Body of a hand-cranked bench coil winder; it carries three shafts and encloses the electrics. 2,000 a year. Heights are from the soles, x from the upright plane through the shafts, front positive, y from the middle plane, wheel side positive.
- Bench: four M6 bolts.
- Spindle, height 226: bearings 35 x 11 at y −68 to −57 and 55 to 66; 57 mm caps seat at y ±71, three M4 on 46 mm.
- Crank, height 129: 16 mm bush, y −55 to −35; 18 mm bush with 24 x 3 flange, outer face y 58.9. A 32 mm gear slides in to y 59.5.
- Idler stud, height 179: 12 mm pilot, M10, shoulder y 66.5; 670 N sideways at y 82.5.
- Display panel 85 x 91, centre x 50, height 226, tilted 48° from horizontal; M3 on 75 x 81.
- Rear plate 104 x 88, height 68; M3 on 94 x 78.
- Bottom cover 134 x 140; M3 on 110 x 128.
- Front name plate 80 x 72, height 99; behind it two M3 for cable clips, y 18, heights 70 and 128.
- Rear M4 earth screw, height 122.

Bosses, sloping seat and closed box in one piece, 2,000 times a year, point to a cored sand casting in iron. The outside parts at the middle plane and tapers 1° toward both sides. The main walls are cast 5 mm thick at the sides and 7 mm at the front and rear. The core is held and cleared through the panel, rear and bottom openings.

One straight 35 mm bore serves both bearings, so they line up; the caps hold them endwise. Inside, bosses lengthen the seats: the stud gets metal from y 66.5 to 40, enough for a pilot bore 9 mm deep and a long M10 thread. The far crank bore is blind, so that side stays closed. A 36 mm pocket lets the 32 mm gear slide into the wall.

The foot is 194 x 148 mm and rests on four corner soles. The 5 mm arches between them leave room for the bottom cover and its screw heads.

The part in build123d (millimetres):

```python
"""Housing."""

from math import cos, radians, sin, tan
from build123d import *

MODULE = 1
PINION_TEETH = 24
IDLER_TEETH = 70
LOW_TEETH = 30
GEAR_Y = 78
GEAR_W = 9
HIGH_W = 8
NEUTRAL = 1.5
SHIFT = GEAR_W + NEUTRAL + HIGH_W
SPINDLE_Z = 226
IDLER_Z = SPINDLE_Z - MODULE * (PINION_TEETH + IDLER_TEETH) / 2
CRANK_Z = IDLER_Z - MODULE * (IDLER_TEETH + LOW_TEETH) / 2
CHAMFER = 0.5
DRAFT, STOCK, WALL, SIDE_WALL = 1, 2.5, 7, 5
FOOT_X, FOOT_Y, FOOT_H, FOOT_R = 97, 74, 19, 10
SOLE_X, SOLE_Y, ARCH_H, ARCH_R = 72, 46, 5, 4
BOLT_X, BOLT_Y, BOLT_D = 87, 62, 6.6  # M6 bench bolts
BODY_X, BODY_Y, EAVES_Z, SHOULDER_Z = 76.5, 65, 183, 215
HOOD_R, HOOD_Y, HOOD_ROOM_Y = 76, 43, 34
BOSS_D, BOSS_Y, CORED_D = 60, 71, 28
PAD_D, PAD_Y, INNER_BOSS_D, INNER_BOSS_Y, BLIND_BOSS_Y, BLIND_END = 24, 66.5, 27, 40, -36, -55
POCKET_D, POCKET_BOSS_DS = 36, (30, 56)  # the low gear slides into this pocket
RECESS_X, RECESS_R = 74, 5.5
M3_DEPTH, M4_DEPTH = 7, 9
PANEL_X, PANEL_SLOPE, PANEL, PANEL_PORT = 50, 48, (85, 91), (66, 76)
PANEL_SCREWS = GridLocations(75, 81, 2, 2).local_locations
NAME_PLATE_Z = 99
NAME_RECESS = (84, 76)
REAR_Z = 68
REAR_RECESS = (106, 90)
REAR_PORT = (84, 70)
REAR_SCREWS = GridLocations(94, 78, 2, 2).local_locations
BOND_Z = 122
COVER_PORT = (122, 112)
COVER_SCREWS = GridLocations(110, 128, 2, 2).local_locations
LEAD_SCREWS = [(18, -29), (18, 29)]  # tapped through the wall behind the name plate
BEARING_D = 35
CAP_PCD = 46
CAP_SCREWS = PolarLocations(CAP_PCD / 2, 3).local_locations
SHAFT_D = 12
BUSH_D = 16
BUSH_L = 20
FLANGED_BUSH_D = 18
FLANGE_T = 3
OVERRUN = 0.6  # the 32 mm gear, when slid in, stays so far off the bush's flange
POCKET_Y = GEAR_Y - SHIFT - OVERRUN - FLANGE_T
STUD_THREAD = 10
STUD_SEAT_DEPTH = 9
PANEL_SEAT = Plane((PANEL_X, 0, SPINDLE_Z), (0, 1, 0), (sin(radians(PANEL_SLOPE)), 0, cos(radians(PANEL_SLOPE))))
REAR_SEAT = Plane((-RECESS_X, 0, REAR_Z), (0, -1, 0), (-1, 0, 0))
NAME_SEAT = Plane((RECESS_X, 0, NAME_PLATE_Z), (0, 1, 0), (1, 0, 0))
BOND_SEAT = Plane((-BODY_X, 0, BOND_Z), (0, -1, 0), (-1, 0, 0))
COVER_SEAT = Plane((0, 0, ARCH_H), (1, 0, 0), (0, 0, -1))
UP = (Align.CENTER, Align.CENTER, Align.MIN)


def on_axis(y, z, way=1):
    """A place on a shaft: the piece's z runs along it, and its x points up."""
    return Plane((0, y, z), (0, 0, 1), (0, way, 0)).location


def drafted(profile, length, edge=0):
    """A profile in x and z, drawn from the housing's parting plane toward +y."""
    with BuildPart(mode=Mode.PRIVATE) as p:
        extrude(Plane.XZ * profile, length, dir=(0, 1, 0))
        draft(faces() - faces().filter_by(Axis.Y), Plane.ZX, DRAFT)
        if edge:
            fillet(edges().group_by(Axis.Y)[-1], edge)
    return p.part


def body_profile(inset, floor):
    with BuildSketch(mode=Mode.PRIVATE) as s:
        x = BODY_X - inset
        with BuildLine():
            walls = Polyline((-x, EAVES_Z - inset / 2), (-x, floor), (x, floor), (x, EAVES_Z - inset / 2))
            ThreePointArc(walls @ 1, (0, SHOULDER_Z - inset), walls @ 0)
        make_face()
        fillet(vertices(), 10)
    return s.sketch


def hood_profile(inset):
    with BuildSketch(mode=Mode.PRIVATE) as s:
        with Locations((0, EAVES_Z)):
            Circle(HOOD_R - inset)
        with Locations(Pos(PANEL_X, SPINDLE_Z) * Rot(Z=-PANEL_SLOPE) * Pos(0, -inset or STOCK)):
            Rectangle(2 * HOOD_R, HOOD_R, align=(Align.CENTER, Align.MIN), mode=Mode.SUBTRACT)
            if not inset:
                Rectangle(PANEL[1] + 2, 20, align=(Align.CENTER, Align.MAX))
    return s.sketch


def housing_blank():
    """The outside of the casting, with stock on soles, bosses, gear pad and panel seat."""
    with BuildPart(mode=Mode.PRIVATE) as p:
        with BuildSketch(mode=Mode.PRIVATE) as foot:
            with Locations((0, FOOT_H)):
                Rectangle(2 * FOOT_X, FOOT_H + STOCK + 1, align=(Align.CENTER, Align.MAX))
        add(drafted(foot.sketch, FOOT_Y))
        fillet(edges().filter_by(Axis.Z).group_by(Axis.Y)[-1], FOOT_R)
        fillet(faces().sort_by(Axis.Z)[-1].edges().sort_by(Axis.Y)[1:], 3)
        with BuildSketch(mode=Mode.PRIVATE) as boss:
            with Locations((0, SPINDLE_Z)):
                Circle(BOSS_D / 2)
        for profile, length, edge, blend in ((body_profile(0, ARCH_H), BODY_Y, 4, 3), (boss.sketch, BOSS_Y + STOCK, 0, 3), (hood_profile(0), HOOD_Y, 1.5, 1)):
            add(drafted(profile, length, edge))
            fillet(edges(Select.NEW).filter_by_position(Axis.Y, 1, FOOT_Y), blend)
        mirror(about=Plane.XZ)
        with BuildSketch(on_axis(BODY_Y - 1, (IDLER_Z + CRANK_Z) / 2)):
            SlotCenterToCenter(IDLER_Z - CRANK_Z, PAD_D)
        extrude(amount=PAD_Y + STOCK - BODY_Y + 1, taper=10)
        fillet(edges(Select.NEW), 2)
    return p.part


def housing_core(reach=10):
    """The room inside, with its openings carried outward by reach"""
    with BuildPart(mode=Mode.PRIVATE) as p:
        add(drafted(body_profile(WALL, FOOT_H - 4), BODY_Y - SIDE_WALL, 3))
        with Locations(on_axis(0, SPINDLE_Z)):
            Cone(BEARING_D / 2 + 7, BEARING_D / 2 + 9, BOSS_Y, align=UP, mode=Mode.SUBTRACT)
        add(drafted(hood_profile(WALL), HOOD_ROOM_Y, 3))
        with BuildSketch(on_axis(0, SPINDLE_Z)):
            Circle(CORED_D / 2 + 1)
        extrude(amount=BOSS_Y + reach, taper=DRAFT)
        mirror(about=Plane.XZ)
        with Locations(on_axis(INNER_BOSS_Y, IDLER_Z), on_axis(BLIND_BOSS_Y, CRANK_Z, -1)):
            Cone(INNER_BOSS_D / 2 - 1, INNER_BOSS_D / 2 + 1, BODY_Y + BLIND_BOSS_Y, align=UP, mode=Mode.SUBTRACT)
        fillet(edges(Select.NEW), 3)
        with Locations(on_axis(INNER_BOSS_Y, CRANK_Z)):
            Cone(POCKET_BOSS_DS[0] / 2, POCKET_BOSS_DS[1] / 2, BODY_Y - SIDE_WALL - INNER_BOSS_Y + 1, align=UP, mode=Mode.SUBTRACT)
        fillet(edges(Select.NEW), 3)
        for seat, (w, h), corner in ((PANEL_SEAT, PANEL_PORT, 8), (REAR_SEAT, REAR_PORT, 6), (COVER_SEAT.rotated((0, 0, 90)), COVER_PORT[::-1], 8)):
            ridge = h / 2 + w / 2 * tan(radians(DRAFT))
            with BuildSketch(seat.offset(reach)):
                Polygon((-w / 2, -h / 2), (0, -ridge), (w / 2, -h / 2), (w / 2, h / 2), (0, ridge), (-w / 2, h / 2), align=None)
                fillet([v for v in vertices() if abs(v.X) > 1], corner)
            extrude(amount=-reach - 2 * WALL)
    return p.part


with BuildPart() as p:
    add(housing_blank())
    add(housing_core(), mode=Mode.SUBTRACT)
    split(bisect_by=Plane.XY)
    # Arches between the four soles
    for plane, half in ((Plane.XZ, SOLE_X), (Plane.YZ, SOLE_Y)):
        with BuildSketch(plane):
            RectangleRounded(2 * half, 2 * ARCH_H, ARCH_R)
        extrude(amount=FOOT_X + 1, both=True, mode=Mode.SUBTRACT)
    # Faced seats
    ends = [on_axis(way * BOSS_Y, SPINDLE_Z, way) for way in (1, -1)]
    with BuildSketch(*ends, PANEL_SEAT):
        Rectangle(PANEL[0] + 10, PANEL[1] + 10)
    with BuildSketch(on_axis(PAD_Y, (IDLER_Z + CRANK_Z) / 2)):
        SlotCenterToCenter(IDLER_Z - CRANK_Z, PAD_D + 2)
    for seat, size in ((NAME_SEAT, NAME_RECESS), (REAR_SEAT, REAR_RECESS)):
        with BuildSketch(seat):
            RectangleRounded(*size, RECESS_R)
    extrude(amount=2 * STOCK, mode=Mode.SUBTRACT)
    # Bores
    for z, d, depth in ((SPINDLE_Z, BEARING_D, 2 * BOSS_Y), (CRANK_Z, POCKET_D, PAD_Y - POCKET_Y), (IDLER_Z, STUD_THREAD, PAD_Y)):
        with Locations(on_axis(PAD_Y, z)):
            Hole(d / 2, depth)
    for y, z, d, depth in ((POCKET_Y, CRANK_Z, FLANGED_BUSH_D, BUSH_L), (BLIND_BOSS_Y, CRANK_Z, BUSH_D, BLIND_BOSS_Y - BLIND_END),
                           (PAD_Y, IDLER_Z, SHAFT_D, STUD_SEAT_DEPTH)):
        with Locations(on_axis(y, z)):
            CounterSinkHole(d / 2, d / 2 + CHAMFER, depth, 90)
    with GridLocations(2 * BOLT_X, 2 * BOLT_Y, 2, 2):
        Hole(BOLT_D / 2, FOOT_H + 1)
    # Tapped holes
    for seats, pattern, d, depth in ((ends, CAP_SCREWS, 4, M4_DEPTH), ([PANEL_SEAT], PANEL_SCREWS, 3, M3_DEPTH),
                                     ([REAR_SEAT], REAR_SCREWS, 3, M3_DEPTH), ([COVER_SEAT], COVER_SCREWS, 3, M3_DEPTH),
                                     ([NAME_SEAT], LEAD_SCREWS, 3, M3_DEPTH), ([BOND_SEAT], [(0, 0)], 4, M4_DEPTH)):
        with Locations(*seats), Locations(*pattern):
            Hole(d / 2, depth)

result = p.part
```
